- Encloses the 230 V terminals of a power supply on a machine's deck, within students' reach.
- Datum: deck level, on the face of the supply's case, at the middle of the mains terminals. The terminals point to −y.
- The case is 28 high. Its foot, 1.5 thick, runs on to y −14. The terminal block is 23.8 wide and ends at y −14, height 23.5.
- A 24 V block begins at x 15.7 and must stay accessible.
- M4 threads in the deck at x ±21, y −33.
- Mains cord: along y, at height 12, in a snap-in bushing for a 2 mm panel and a Ø11.1 hole with flats 10 apart. The bushing reaches 7 inside.
- Two Ø2 earth wires leave to the left at y −22, 2.3 above the deck.
- Five a year.

No finger may reach a live screw, yet the 24 V terminals next door must stay free. A printed PA12 hood does both; it insulates and needs no tool for five a year.

It is 30 wide, which leaves 1.1 beside the mains block and 0.7 to the 24 V block. The walls are 2, as the bushing asks. The roof clears the case by 0.25 and laps 6 over it, so no gap opens above the terminals. The side walls end at the case's face and are cut away by 1.75 over the supply's foot.

The hood is 39 long. Between the bushing's inner end and the terminals that leaves 16 for bending the cores. The bushing's hole has its two flats, so the cord can't twist.

A slot 7 × 5 at the deck lets out the earth wires. Two ears, 2 thick, take the M4 screws on either side, well in front of the 24 V block.

The part in OpenSCAD (millimetres):

```openscad
// Terminal cover.

$fn = 96;

lip_play = 0.25;
supply_l = 104;
supply_h = 28;
supply_foot = 1.5;
terminal_l = 14;
terminal_z = 12;
// the cover over the mains terminals laps over the case
hood_w = 30;
hood_l = 39;
hood_lap = 6;
hood_wall = 2;
hood_ears = 42;
hood_ear_y = -33;
hood_h = supply_h + lip_play + hood_wall;
bush_hole = 11.1;
bush_flats = 10;
earth_at = [-56, -60];
earth_way = [7, 5];
hood_screws = [for (s = [-1, 1]) [s * hood_ears / 2, hood_ear_y]];
eps = 0.01;

module shell() {
    translate([0, hood_lap, 0])
        rotate([90, 0, 0])
            linear_extrude(hood_l + hood_lap)
                hull() {
                    translate([-hood_w / 2, 0])
                        square([hood_w, hood_wall]);
                    for (s = [-1, 1])
                        translate([s * (hood_w / 2 - hood_wall), hood_h - hood_wall])
                            circle(hood_wall);
                }
}

module ears() {
    linear_extrude(hood_wall)
        difference() {
            hull()
                for (p = hood_screws)
                    translate(p) circle(5);
            for (p = hood_screws)
                translate(p) circle(2.25);
        }
}

module hood() {
    difference() {
        union() {
            shell();
            ears();
        }

        translate([-hood_w / 2 + hood_wall, -hood_l + hood_wall, -eps])
            cube([hood_w - 2 * hood_wall, hood_l - hood_wall + eps, hood_h - hood_wall + eps]);

        // over the supply's case
        translate([-hood_w / 2 - eps, 0, -eps])
            cube([hood_w + 2 * eps, hood_lap + eps, hood_h - hood_wall + eps]);

        // over the supply's foot
        translate([-hood_w / 2 - eps, -terminal_l - lip_play, -eps])
            cube([hood_w + 2 * eps, terminal_l + lip_play + eps, supply_foot + lip_play + eps]);

        // for the earth wires
        translate([-hood_w / 2 - 1.5 * hood_wall,
                   earth_at[1] - terminal_l + supply_l / 2 - earth_way[0] / 2, -eps])
            cube([3 * hood_wall, earth_way[0], earth_way[1] + eps]);

        // for the cord's bushing
        translate([0, -hood_l + hood_wall + eps, terminal_z])
            rotate([90, 0, 0])
                linear_extrude(hood_wall + 2 * eps)
                    intersection() {
                        circle(bush_hole / 2);
                        square([bush_hole, bush_flats], center = true);
                    }
    }
}

hood();
```
